This folding quadcopter arm (400,000 a year) turns on a post 3.3 mm across at z = 15.46, narrowing to 3.14, between thrust faces at z = 8.80 and 15.46; z is from the ground, x along the arm from the post. At x = 17.4 it holds a 7.0 × 16 mm motor, shaft up, top face at z = 21.5, with two 0.5 mm leads from its lower end to bring back to the post, and a 7.18 mm closing plug whose shoulder is at z = 3.6 and whose two barbs, 1.8 mm wide, point to ±y at z = 4.65. Folded, a body flange meets it at x = 5.4 to 8.4, y = −3.5; opened 135° anticlockwise, a wall end meets it from (2.4, 3.5) to (2.85, 4.3); at both ends a body spring finger (inner radius 3.4, 58° wide, 88° clockwise of the folded arm, top at z = 15.4) must stay bent. The motor end takes 10 N up or 20 N sideways. A propeller guard clips under a lug on its −y side, 3.1 mm wide and 0.3 mm proud, at z = 6.8.

Sideways, the thumb gives 20 × 17.4 = 348 N·mm at the stops, so the arm has flat shoulders there, 4 mm high, which spread the contact. Between eye and motor it is a round-backed channel, open below for the leads, with a 0.9 mm back and 1.5 mm sides against twist. A cross rib with a 0.4 mm slit grips the two leads.

The eye is 6.5 mm long. With 0.15 mm of play on the post, the motor can rock only 0.15/6.5 × 17.4 = 0.4 mm. A lobe at its top has two 30° ramps that keep the spring finger bent by 0.25 mm at either stop.

The motor is pushed up into a seat 0.05 mm tight until it meets a lip, and three crush ribs keep it upright. Two windows in the wall take the plug's barbs. They lie across the mould's pull, so this ABS moulding needs side cores.

The model, in CadQuery:

```python
"""Arm A. Front right and rear left: opens anticlockwise."""

import math
import cadquery as cq

WALL = 0.9
RIB = 0.9  # at its tip
DRAFT = 0.7  # degrees
LEAN = math.tan(math.radians(DRAFT))
PARTING_Z = 11
EAR_BOTTOM_Z = 5.8
EAR_R = 5.2
FOLD = 135
EAR_FLOOR = 1
POST_D, POST_PLAY, POST_SPIGOT, POST_TAPER, POST_FILLET = 3.3, 0.15, 0.5, 0.08, 0.3  # the taper on the radius
THRUST_PLAY = 0.06  # above and below the eye
ARM_Z, ARM_HEIGHT = PARTING_Z + 0.1, 4.3
ARM_TOP_Z = ARM_Z + ARM_HEIGHT
WINDOW_Z = ARM_TOP_Z + THRUST_PLAY
EYE_R = 2.75
EAR_BOSS_Z = 8.8
EYE_Z, POST_TIP_Z = EAR_BOSS_Z + THRUST_PLAY, EAR_BOSS_Z - POST_SPIGOT
FINGER_R, FINGER_T, FINGER_TIP_T, FINGER_NOSE_R = 3.3, 1.4, 1, 0.4  # the detent spring: its inner face and thickness at the root
FINGER_SPAN, FINGER_BEARING = 58, 88  # degrees; the bearing from the folded arm
FINGER_ROOT_Z, FINGER_TOP_Z = EAR_BOTTOM_Z + EAR_FLOOR, ARM_TOP_Z
CAM_LIFT, CAM_PRELOAD, CAM_HEIGHT = 0.45, 0.25, 1.1  # how far the finger is bent on the lobe, and on its ramps with the arm at either stop
CAM_RAMP = 30  # degrees between the ramp's push and the way that the finger bends
OPEN_STOP = [(1.85, 2.4), (2.85, 4.3)]  # along and across the arm: this face pushes along the body's wall, not across it
FOLDED_STOP, STOP_HEIGHT = (6.6, 8.3), 4  # from and to along the arm
ARM_L = 17.4
ARM_ROOT_HALF, ARM_TAPER, ARM_NECK_HALF = 4, 0.08, 2.3
ARM_NECK, ARM_FLARE, ARM_END = 1.3, 3.6, 15.5  # stations along the arm
ARM_SIDE = 1.5  # the open channel's sides are thick, against twist
LEAD_D, LEAD_SLOT = 0.5, 1.4
CLIP_SLIT, CLIP_MOUTH, CLIP_LEAD_IN = 0.4, 1, 0.5  # two leads are pressed into each slit, one above the other, 0.1 tight
ARM_CLIP_X, ARM_CLIP_Z = 8, 13.3  # where they are gripped on the arm's side of each fold
MOTOR_D = 7
MOTOR_L = 16
MOTOR_NOSE_D = 2.5
MOTOR_FACE_Z = 21.5
MOTOR_END_Z = MOTOR_FACE_Z - MOTOR_L
MOTOR_GRIP, MOTOR_SEAT = 0.05, 2.6  # tight on the diameter; length of the seat
POD_R, POD_RING_R, POD_TOP_Z, POD_MOUTH_R = 4.6, 3.3, 22.8, 3.62
POD_BOTTOM_Z = 3.6
POD_VENT = (1.7, 0.4, 3.55)  # long, wide, from the motor's axis
POD_LUG = (3.1, 0.3, 3.2)  # wide, proud, from the pod's foot: a propeller guard clips under it
FOOT_MARGIN = 0.15
BARB_W = 1.8
FOOT_BARB_Z = 4.65


def polar(radius, degrees):
    return radius * math.cos(math.radians(degrees)), radius * math.sin(math.radians(degrees))


def arm_half_width(along):
    return ARM_ROOT_HALF - ARM_TAPER * along


def block(x, y, z0, z1, wide, long):
    """A rib or a window of that size at its tip z1, which grows toward its root z0."""
    more = 2 * LEAN * abs(z1 - z0)
    return (
        cq.Workplane("XY", origin=(x, y, z0))
        .rect(wide + more, long + more)
        .workplane(offset=z1 - z0)
        .rect(wide, long)
        .loft(ruled=True)
    )


def pin(x, y, z0, z1, radius):
    """A boss or a core pin with that radius at its tip z1, which grows toward its root z0."""
    height = abs(z1 - z0)
    cone = cq.Solid.makeCone(radius + LEAN * height, radius, height, cq.Vector(x, y, z0), cq.Vector(0, 0, z1 - z0))
    return cq.Workplane(obj=cone)


def clip_slit(x, z):
    """Open downward, for two leads that run along x about the height z."""
    low = z - LEAD_D - 0.1
    right = [(CLIP_MOUTH / 2, low - 1), (CLIP_MOUTH / 2, low - CLIP_LEAD_IN), (CLIP_SLIT / 2, low), (CLIP_SLIT / 2, z + LEAD_D)]
    left = [(-across, up) for across, up in right[::-1]]
    return cq.Workplane("YZ", origin=(x, 0, 0)).polyline(right + left).close().extrude(1, both=True)


def clip_end_z(z):
    return z - LEAD_D - 0.1 - CLIP_LEAD_IN


def finger_faces(z):
    """The radii of the detent finger's inner and outer face at that height."""
    inner = FINGER_R + LEAN * (z - FINGER_ROOT_Z)
    return inner, inner + FINGER_T + (FINGER_TIP_T - FINGER_T) * (z - FINGER_ROOT_Z) / (FINGER_TOP_Z - FINGER_ROOT_Z)


def finger_half_span(z):
    return FINGER_SPAN / 2 + math.degrees(LEAN * (FINGER_TOP_Z - z) / FINGER_R)


def beam(inset):
    """The arm between eye and pod: a round-backed channel, open below."""
    side, height = inset * ARM_SIDE / WALL, ARM_HEIGHT + 0.3 - inset
    above = cq.Workplane("XY", origin=(0, 0, ARM_Z - 0.2 * inset)).box(60, 60, 20, centered=(True, True, False))
    return (
        cq.Workplane("YZ", origin=(ARM_NECK, 0, ARM_Z - 0.4))
        .ellipse(ARM_NECK_HALF - side, height)
        .workplane(offset=ARM_FLARE - ARM_NECK)
        .ellipse(arm_half_width(ARM_FLARE) - side, height)
        .workplane(offset=ARM_END - ARM_FLARE)
        .ellipse(arm_half_width(ARM_END) - side, height)
        .loft(ruled=True)
        .intersect(above)
    )


def cam_plan(z):
    """The lobe that the detent finger rides on between the folded and the open arm. At either stop a corner of the finger,
    bent by CAM_PRELOAD, bears on one of its two ramps and presses the arm home."""
    height = ARM_TOP_Z - CAM_HEIGHT
    nose_r = finger_faces(height)[0] + FINGER_NOSE_R
    nose_angle = finger_half_span(height) - math.degrees(math.asin(FINGER_NOSE_R / nose_r))
    nose = cq.Vector(*polar(nose_r, -nose_angle))
    back = FINGER_NOSE_R + LEAN * (z - height)  # from the nose's centre to the drafted lobe
    ramp = (nose + cq.Vector(CAM_PRELOAD, 0)).dot(cq.Vector(*polar(1, CAM_RAMP))) - back  # its distance from the pivot
    crest, foot = (nose + cq.Vector(CAM_LIFT, 0)).Length - back, EYE_R - 0.2
    middle = -FINGER_BEARING - FOLD / 2

    def on_ramp(radius, way):
        return polar(radius, middle + way * (FOLD / 2 + CAM_RAMP - math.degrees(math.acos(ramp / radius))))

    return (
        cq.Workplane("XY", origin=(0, 0, z))
        .moveTo(*on_ramp(crest, 1))
        .threePointArc(polar(crest, middle), on_ramp(crest, -1))
        .lineTo(*on_ramp(foot, -1))
        .lineTo(0, 0)
        .lineTo(*on_ramp(foot, 1))
        .close()
        .val()
    )


def cam_prism():
    return cq.Workplane(obj=cq.Solid.makeLoft([cam_plan(z) for z in (ARM_Z - 1, ARM_TOP_Z + 1)], True))


def pod_vent():
    long, wide, radius = POD_VENT
    return cq.Workplane("XY", origin=(ARM_L, -radius, MOTOR_FACE_Z - 0.5)).slot2D(long, wide).extrude(3)


def lead_slot():
    return block(ARM_L - POD_R + 0.5, 0, POD_BOTTOM_Z, ARM_TOP_Z - WALL - 0.3, 2.2, LEAD_SLOT)


def foot_window(side, reach=2):
    """Through the pod's wall, for a barb of the closing plug"""
    centre = (ARM_L, side * (POD_MOUTH_R - 0.3 + reach / 2), FOOT_BARB_Z - FOOT_MARGIN + 0.5)
    return cq.Workplane("XY", origin=centre).box(BARB_W + 0.3, reach, 1)


seat, shoulder = (MOTOR_D - MOTOR_GRIP) / 2, POD_R - LEAN * (MOTOR_FACE_Z - ARM_Z)
pod = (
    cq.Workplane("XZ", origin=(ARM_L, 0, 0))
    .polyline([
        (0, POD_BOTTOM_Z), (POD_R - LEAN * (ARM_Z - POD_BOTTOM_Z), POD_BOTTOM_Z), (POD_R, ARM_Z),
        (shoulder, MOTOR_FACE_Z - 0.2), (shoulder - 0.4, MOTOR_FACE_Z + 0.5),
        (POD_RING_R + 0.1, POD_TOP_Z - 0.4), (POD_RING_R, POD_TOP_Z - 0.15), (POD_RING_R - 0.2, POD_TOP_Z), (0, POD_TOP_Z),
    ])
    .close()
    .revolve(360, (0, 0, 0), (0, 1, 0))
)
bore = (
    cq.Workplane("XZ", origin=(ARM_L, 0, 0))
    .polyline([
        (0, POD_BOTTOM_Z), (POD_MOUTH_R + 0.2, POD_BOTTOM_Z), (POD_MOUTH_R, POD_BOTTOM_Z + 0.3), (POD_MOUTH_R, MOTOR_END_Z),
        (seat, MOTOR_FACE_Z - MOTOR_SEAT), (seat, MOTOR_FACE_Z - 0.2), (seat - 0.2, MOTOR_FACE_Z),
        (MOTOR_NOSE_D / 2 + 0.35, MOTOR_FACE_Z), (MOTOR_NOSE_D / 2 + 0.35, POD_TOP_Z), (0, POD_TOP_Z),
    ])
    .close()
    .revolve(360, (0, 0, 0), (0, 1, 0))
)
crush_rib = (  # three of them keep the motor upright in the drafted bore
    cq.Workplane("XZ", origin=(ARM_L + seat + 0.48, 0, 0))
    .polyline([(0, MOTOR_END_Z + 1), (0.25, MOTOR_END_Z + 1), (0.5, MOTOR_END_Z + 3), (0.5, MOTOR_FACE_Z - 0.1), (0, MOTOR_FACE_Z - 0.1)])
    .close()
    .revolve(360, (0, 0, 0), (0, 1, 0))
)
under = ARM_TOP_Z - CAM_HEIGHT
cam = (
    cq.Workplane("XZ")
    .polyline([(EYE_R - 0.5, under - 1.1), (FINGER_R + 0.8, under + 0.05), (FINGER_R + 0.8, ARM_TOP_Z), (EYE_R - 0.5, ARM_TOP_Z)])
    .close()
    .revolve(360, (0, 0, 0), (0, 1, 0))
    .intersect(cam_prism())
)
clip = (  # a cross rib with a slit that grips the two leads
    block(ARM_CLIP_X, 0, ARM_TOP_Z, clip_end_z(ARM_CLIP_Z), RIB + 0.2, 8)
    .intersect(beam(WALL * 0.7))
    .cut(clip_slit(ARM_CLIP_X, ARM_CLIP_Z))
)
stops = (  # flat shoulders meet the body's flange and wall end over their height
    cq.Workplane("XY", origin=(0, 0, ARM_Z))
    .polyline([(1, 0.5), (EAR_R - 0.3, 0.5), (4.1, 3.3), (3.3, 4.05), *OPEN_STOP[::-1], (1, 2.3)])
    .close()
    .polyline([(FOLDED_STOP[0] - 1, -1), *[(u, -arm_half_width(u) - 0.01) for u in FOLDED_STOP], (FOLDED_STOP[0] + 0.5, -1)])
    .close()
    .extrude(STOP_HEIGHT, taper=DRAFT)
)
wide, proud, above = POD_LUG
lug_r = POD_R + proud - 0.05
lug_y = -math.sqrt(lug_r**2 - (wide / 2) ** 2)
lug = (
    cq.Workplane("XY", origin=(ARM_L, 0, POD_BOTTOM_Z + above))
    .moveTo(wide / 2, 0)
    .lineTo(-wide / 2, 0)
    .lineTo(-wide / 2, lug_y)
    .threePointArc((0, -lug_r), (wide / 2, lug_y))
    .close()
    .extrude(ARM_Z - POD_BOTTOM_Z - above, taper=-DRAFT)
)
r = (POST_D + POST_PLAY) / 2
eye_bore = (  # the eye's bore follows the post's draft
    cq.Workplane("XZ")
    .polyline([
        (0, EYE_Z), (r - POST_TAPER * (WINDOW_Z - EYE_Z) / (WINDOW_Z - POST_TIP_Z), EYE_Z),
        (r, ARM_TOP_Z - POST_FILLET), (r + POST_FILLET, ARM_TOP_Z), (0, ARM_TOP_Z),
    ])
    .close()
    .revolve(360, (0, 0, 0), (0, 1, 0))
)

arm = (
    beam(0)
    .union(stops)
    .cut(beam(WALL))
    .union(clip)
    .union(pin(0, 0, ARM_Z, ARM_TOP_Z, EYE_R - LEAN * ARM_HEIGHT))
    .union(pin(0, 0, ARM_Z, EYE_Z, EYE_R - LEAN * (ARM_Z - EYE_Z)))
    .union(cam)
    .union(lug)
    .union(pod)
    .cut(bore)
)
for angle in (0, 120, 240):
    arm = arm.union(crush_rib.rotate((ARM_L, 0, 0), (ARM_L, 0, 1), angle))
for opening in (lead_slot(), pod_vent(), foot_window(1), foot_window(-1), eye_bore):
    arm = arm.cut(opening)

result = arm
```
